- Closes the top and both sides of a refrigerated benchtop centrifuge. 3,000 a year; wiped with 70% ethanol.
- Datum: bench; x right, y back; spindle at (68, 18). Top face at height 300.
- Tray rim: inner faces x ±357, top at 43; M5 screws at y −212/238, height 33.
- Front and rear walls: outer faces y −268.5 and 295; side flanges reach x ±354.7. M5 nuts in the rear wall at x ±165, height 285.
- Chamber seal: 458 mm opening round the spindle.
- Striker bushes: 16 mm holes at (±290, −230).
- Gas-spring grommets: 24 × 56 mm, corners R7, at (±335, 206).
- Hinge leaves rise at x ±228: 90 mm wide, y 289.5 to 292.5.
- Condenser behind the left side: y −180 to 70, height 18 to 240; draws room air.
- Lock release key enters each side at y −230, height 256.8.
- Gas springs push the rear wall's top backward with about 315 N.

Deck and sides are one sheet, so a spill that runs to either side meets a bend and not a seam. The sheet is DC01 steel, laser-cut, bent and powder coated.

Between the tray's rim and the walls' flanges there is 2.3 mm. A 1.5 mm skin leaves 0.4 mm on each face for paint and bend error.

At the rear a lip 363 mm wide and 24 mm deep folds down over the outside of the rear wall. The 315 N from the gas springs then pulls on the deck, and the wall does not have to resist it alone from its foot. The lip stops at the two hinge notches. These are 93 mm wide for 90 mm leaves.

The left side has 45 slots of 85 × 7 mm most of them in front of the condenser, about 260 cm² of free area (45 × 5.8 cm²). The right side stays closed except for its key hole and two screw holes. Each key hole is 10 mm across.

The model, in build123d:

```python
"""Housing."""

from build123d import *

WIDTH = 720
REAR = 295
FOOT_H = 15
DECK_Z = 300
TRAY_T, SKIN_T, WALL_T = 3, 1.5, 2.5
FLOOR_Z, UNDER_DECK = FOOT_H + TRAY_T, DECK_Z - SKIN_T
SIDE, NEST_PLAY = WIDTH / 2 - TRAY_T, 0.4  # inside the tray's rim; play for bends and paint between rim, housing and walls
SKIN_X = SIDE - NEST_PLAY
WALL_Y = -266  # inner face of the front wall
SEAM_Y = WALL_Y - WALL_T
WALL_Z = FLOOR_Z + 3.5
RIM_SCREW_Z = 33
RIM_SCREW_Y = (-212, 238)
VENT_L, VENT_W, VENT_PITCH = 85, 7, 14
SIDE_VENTS = (-34, 164)
LIP_H, LIP_SCREW_X, LIP_SCREW_Z = 24, 165, 285  # the deck's rear lip
M6 = 6.6
AXIS_X, AXIS_Y = 68, 18
DECK_HOLE_R = 229
LEAF_T = 3
HINGE_X = 228
LEAF_W = 90
STRUT_X = 335
SLOT_Y = 206
SLOT_W = 24
SLOT_L = 56
STRIKER_X = 290
STRIKER_Y = -230
BUSH_D = 16
CLAW_T = 8
FRONT_TOP = UNDER_DECK - 1.5
FLANGE_Z = FRONT_TOP - WALL_T
CLAW_Z = FLANGE_Z - 0.2 - CLAW_T
SHELF_Z = CLAW_Z - 12
RELEASE_Z = SHELF_Z - 17.5
RELEASE_D = 10
X, Y, Z = Vector(1, 0, 0), Vector(0, 1, 0), Vector(0, 0, 1)
CUT, KEEP = Mode.SUBTRACT, Mode.INTERSECT
SIDES = (-1, 1)


def facing(at, way):
    """A place whose z axis points along way."""
    return Plane(at, x_dir=Y if way.X else X, z_dir=way).location


CHAMBER = Pos(AXIS_X, AXIS_Y)
LOCKS = [Pos(s * STRIKER_X, STRIKER_Y) for s in SIDES]
SIDE_SCREWS = [facing((s * WIDTH / 2, y, RIM_SCREW_Z), X * s) for y in RIM_SCREW_Y for s in SIDES]
LIP_SCREWS = [facing((s * LIP_SCREW_X, REAR + SKIN_T, LIP_SCREW_Z), Y) for s in SIDES]


def block(x0, x1, y0, y1, z0, z1, mode=Mode.ADD):
    with Locations((x0, y0, z0)):
        Box(x1 - x0, y1 - y0, z1 - z0, align=Align.MIN, mode=mode)


def rod(d, z0, z1, at=((0, 0),), mode=Mode.ADD):
    with Locations(*at), Locations((0, 0, (z0 + z1) / 2)):
        Cylinder(d / 2, z1 - z0, mode=mode)


def bore(d, z0, z1, at=((0, 0),)):
    rod(d, z0, z1, at, CUT)


def flange(corner, out, up, width, height, t):
    """A square bend of inside radius t with its leg; corner is the middle of the outer corner line."""
    with BuildPart() as leg:
        with BuildSketch(Plane(corner, x_dir=out, z_dir=out.cross(up))):
            with Locations((-2 * t, 2 * t)):
                Circle(2 * t)
                Circle(t, mode=CUT)
                Rectangle(2 * t, 2 * t, align=(Align.MIN, Align.MAX), mode=KEEP)
            with Locations((0, 2 * t)):
                Rectangle(t, height - 2 * t, align=(Align.MAX, Align.MIN))
        extrude(amount=width / 2, both=True)
    return leg.part


y0, lip = SEAM_Y + 0.5, HINGE_X - (LEAF_W + 3) / 2
with BuildPart() as housing:
    block(2 * SKIN_T - SKIN_X, SKIN_X - 2 * SKIN_T, y0, REAR, UNDER_DECK, DECK_Z)
    for s in SIDES:
        add(flange((s * SKIN_X, (y0 + REAR) / 2, DECK_Z), X * s, -Z, REAR - y0, DECK_Z - WALL_Z, SKIN_T))
    with BuildSketch(Plane.XY.offset(DECK_Z)):
        with Locations(CHAMBER):
            Circle(DECK_HOLE_R)
        with Locations(LOCKS):
            Circle(BUSH_D / 2)
        with Locations([(s * STRUT_X, SLOT_Y) for s in SIDES]):
            RectangleRounded(SLOT_W, SLOT_L, 7)
        with Locations([(s * HINGE_X, REAR) for s in SIDES]):
            RectangleRounded(LEAF_W + 3, 2 * (WALL_T + LEAF_T + 3), 1)
    extrude(amount=-SKIN_T, mode=CUT)
    block(-lip, lip, REAR - SKIN_T, REAR, UNDER_DECK, DECK_Z, CUT)
    add(flange((0, REAR + SKIN_T, DECK_Z), Y, -Z, 2 * lip, LIP_H, SKIN_T))  # holds the rear wall against the gas springs
    with BuildSketch(Plane.YZ):
        with Locations(SIDE_VENTS), GridLocations(VENT_L + 6, VENT_PITCH, 3, 15):  # air comes in at the left and leaves at the rear
            SlotOverall(VENT_L, VENT_W)
    extrude(amount=-SIDE, mode=CUT)
    with BuildSketch(Plane.YZ), Locations((STRIKER_Y, RELEASE_Z)):  # way in for the release key
        Circle(RELEASE_D / 2)
    extrude(amount=SIDE, both=True, mode=CUT)
    bore(M6, -6, 0, SIDE_SCREWS + LIP_SCREWS)

result = housing.part
```
